This is the magnet of a holding brake inside a servo motor: springs push an armature away from it, and its coil pulls the armature back. Sizes in mm from the bracket floor on which it stands.

- Bracket: pilot bore 66.1, with a 1.7 bevel left in its floor corner.
- On a 58 circle at 28, 152 and 270 degrees, M3 screws enter 4 from behind, and others enter 6.75 from the front.
- Spacers stand on its front face, at 16. The armature lies 0.15 beyond that.
- Six springs, 4.6 across and 13.15 long when fitted, press with 230 N in all; the magnet must beat them.
- Coil: 36.2 inside, 51.8 outside, 12.2 long, with two leads leaving at the top.
- Motor wires pass over the top, from 28.3 above the axis.
- An 18 shaft runs through. A 32 bearing ends 0.5 behind the floor.
- 8,000 a year.

The body is the magnet's iron as well as its frame. A low-carbon free-cutting steel carries the flux and turns well from bar; zinc keeps rust off.

It is 66 across for the pilot, with a 2 mm bevel at the back that clears the bracket's corner. A groove 36 to 52 across and 12.5 deep takes the coil with 0.1 mm round it for resin. The 3.5 mm floor beneath carries the flux between the inner and outer pole.

Six pockets, 5 across and 13 deep, lie in the outer pole on a 59 mm circle, spread between the screws. Their walls are only 1 mm on either side, the price of keeping coil and springs in one diameter.

Three M3 holes are threaded right through, so each takes a screw from both ends: 10.75 mm of the 16 is used. A flat 28 mm above the axis lets the motor's wires pass, and a 6 mm slot leads the coil's own wires out to it. A shallow recess behind clears the bearing.

The part in CadQuery (millimetres):

```python
"""Brake body."""

import math
import cadquery as cq

EDGE = 0.3  # broken edges of turned rings
BRAKE_D = 66
BRAKE_BORE = 20
BRAKE_L = 16
BRAKE_CHAMFER = 2  # at its back: clears the bevel in the bracket's floor corner
BRAKE_RECESS = (33, 1)  # clears the rear bearing
BRAKE_FLAT = 28  # lets the wires pass
COIL_GROOVE = (36, 52, 12.5)  # inside, outside, depth
LEAD_SLOT = 6
BRAKE_CIRCLE = 58
BRAKE_SCREWS = (28, 152, 270)  # uneven, so that it fits only with its flat at the top
SPRING_CIRCLE = 59
SPRING_ANGLES = [a + side * 20 for a in (30, 150, 270) for side in (-1, 1)]
SPRING_POCKET = (5, 13)
M3 = (3, 8, 5.6, 2.4, 3.4)  # ISO 7045


def polar(radius, angle):
    return radius * math.cos(math.radians(angle)), radius * math.sin(math.radians(angle))


def profile(points):
    """Half the section of a turned shape."""
    return cq.Workplane("XZ").polyline([(d / 2, z) for d, z in points]).close()


BRAKE_BACK = [(BRAKE_BORE, BRAKE_RECESS[1]), BRAKE_RECESS, (BRAKE_RECESS[0], 0), (BRAKE_D - 2 * BRAKE_CHAMFER, 0), (BRAKE_D, BRAKE_CHAMFER)]

inside, outside, depth = COIL_GROOVE
body = (
    profile([*BRAKE_BACK, (BRAKE_D, BRAKE_L - EDGE), (BRAKE_D - 2 * EDGE, BRAKE_L), (BRAKE_BORE + 2 * EDGE, BRAKE_L), (BRAKE_BORE, BRAKE_L - EDGE)])
    .revolve(360, (0, 0, 0), (0, 1, 0))
    .copyWorkplane(cq.Workplane("XY", origin=(0, 0, BRAKE_L)))
    .circle(outside / 2)
    .circle(inside / 2)
    .cutBlind(-depth)
    .moveTo(0, BRAKE_FLAT + BRAKE_D / 2)
    .rect(2 * BRAKE_D, BRAKE_D)
    .cutBlind(-BRAKE_L)
    .moveTo(0, BRAKE_FLAT)
    .rect(LEAD_SLOT, 2 * LEAD_SLOT)
    .cutBlind(-depth)
    .pushPoints([polar(SPRING_CIRCLE / 2, a) for a in SPRING_ANGLES])
    .hole(SPRING_POCKET[0], SPRING_POCKET[1])
    .pushPoints([polar(BRAKE_CIRCLE / 2, a) for a in BRAKE_SCREWS])
    .hole(M3[0])
)

result = body
```
